This wedge turns the push of a hand screw into the pull that clamps a rotary table. It slides in an 18 mm reamed bore in cast iron. Depths are from the bore's front face, with the table level.

- **Shoe:** a 30 mm round bar, upright, its axis at 108 mm. The wedge presses down on the floor of its notch. That floor lies 6.5 mm below the bore's axis at 93 mm and rises 25° inward. The notch has room for the wedge to 99 mm.
- **Screw:** its end is a button 8 mm across and 3 mm thick on a 5.5 mm neck. Locked, the button's tip is at 35.6 mm. It pushes with 8.2 kN and must also pull the wedge back 3 mm, to a bush that ends at 27 mm.
- **Guide pin:** 4 mm in diameter, at 62 mm, standing 3 mm into the top of the bore.

The wedge goes in from the front. Oil and some coolant reach it. Quantity: 300 a year.

With friction of 0.12 on ramp and back, 8.2 kN becomes 8.2 / (tan 31.8° + 0.12) = 11 kN on the shoe. The 25° ramp is steeper than twice the friction angle, 14°, so the wedge comes free when the screw is eased. Its 3 mm of return frees the shoe by 1.4 mm.

The wedge is a 17.96 mm bar, 69 mm long, turned from 42CrMo4 and then milled. The ramp is cut across the underside of its tip. It bears on roughly 6 × 12 mm, about 150 MPa while sliding, so the piece is hardened to 48 HRC and ground.

A T-slot across the rear end takes the button with 0.5 mm of side room and 0.1 mm of end play. Its 2.5 mm lip draws the wedge back.

A 4.2 mm keyway along the top runs over the guide pin and keeps the ramp facing down. It is open at the tip, because the wedge has to slide in past the pin.

CAD program (FreeCAD, mm):

```python
"""Clamp wedge. The screw's button lies in its T-slot, and both drives it and draws it back; a pin in its keyway keeps the ramp down.
The bore's axis is z, with its front face at z = 0 and depths negative; +x is up."""

import FreeCAD as App
import Part
from FreeCAD import Vector

PLAY = 0.04
END_PLAY = 0.1
BOX_Y = -162
SHOE_Y = -54
SHOE_D = 30
WEDGE_D = 18
WEDGE_Z = (-99, -30)
WEDGE = 25
WEDGE_LEAD = 2.5
RAMP_DROP = 6.5
BUTTON = (8, 3)
BUTTON_NECK = 5.5
WEDGE_LIP = 2.5
GUIDE_SLOT = (4.2, 50, -81, 3.5)


def half_section(points):
    """Half section of a turned piece, through (diameter, z) or (diameter, z, chamfer)."""
    corners = [Vector(p[0] / 2, 0, p[1]) for p in points]
    profile = []
    for i, corner in enumerate(corners):
        if len(points[i]) > 2:
            for other in (corners[i - 1], corners[(i + 1) % len(corners)]):
                profile.append(corner + (other - corner).normalize() * points[i][2])
        else:
            profile.append(corner)
    return Part.Face(Part.makePolygon(profile + profile[:1]))


def turn(points):
    return half_section(points).revolve(Vector(0, 0, 0), Vector(0, 0, 1), 360)


def box(low, high):
    return Part.makeBox(*(b - a for a, b in zip(low, high)), Vector(*low))


def keyway(key, d):
    width, length, middle, depth = key
    x, r = d / 2 - depth, width / 2
    low, high = middle - length / 2, middle + length / 2
    a, b = Vector(x, -r, low + r), Vector(x, -r, high - r)
    c, e = Vector(x, r, high - r), Vector(x, r, low + r)
    slot = Part.Wire([
        Part.LineSegment(a, b).toShape(),
        Part.Arc(b, Vector(x, 0, high), c).toShape(),
        Part.LineSegment(c, e).toShape(),
        Part.Arc(e, Vector(x, 0, low), a).toShape(),
    ])
    return Part.Face(slot).extrude(Vector(depth + 1, 0, 0))


WEDGE_RAMP = App.Placement(
    Vector(-RAMP_DROP, 0, BOX_Y - SHOE_Y + SHOE_D / 2),
    App.Rotation(Vector(0, 1, 0), -90 - WEDGE),
)
WEDGE_THROAT, WEDGE_HEAD = BUTTON_NECK + 0.5, (BUTTON[0] + 0.5, BUTTON[1] + END_PLAY)
BUTTON_Z = WEDGE_Z[1] - WEDGE_LIP - WEDGE_HEAD[1]

d = WEDGE_D - PLAY
wedge = turn([(0, WEDGE_Z[0]), (d, WEDGE_Z[0], WEDGE_LEAD), (d, WEDGE_Z[1], 1), (0, WEDGE_Z[1])])
ramp = box((-WEDGE_D, -WEDGE_D, 0), (WEDGE_D, WEDGE_D, WEDGE_D))
wedge = wedge.cut(ramp.transformed(WEDGE_RAMP.toMatrix()))
for width, height in ((WEDGE_THROAT, WEDGE_D), WEDGE_HEAD):
    wedge = wedge.cut(box((-WEDGE_D, -width / 2, BUTTON_Z), (WEDGE_D, width / 2, BUTTON_Z + height)))
wedge = wedge.cut(keyway(GUIDE_SLOT, WEDGE_D))

result = wedge.removeSplitter()
Part.show(result)
```
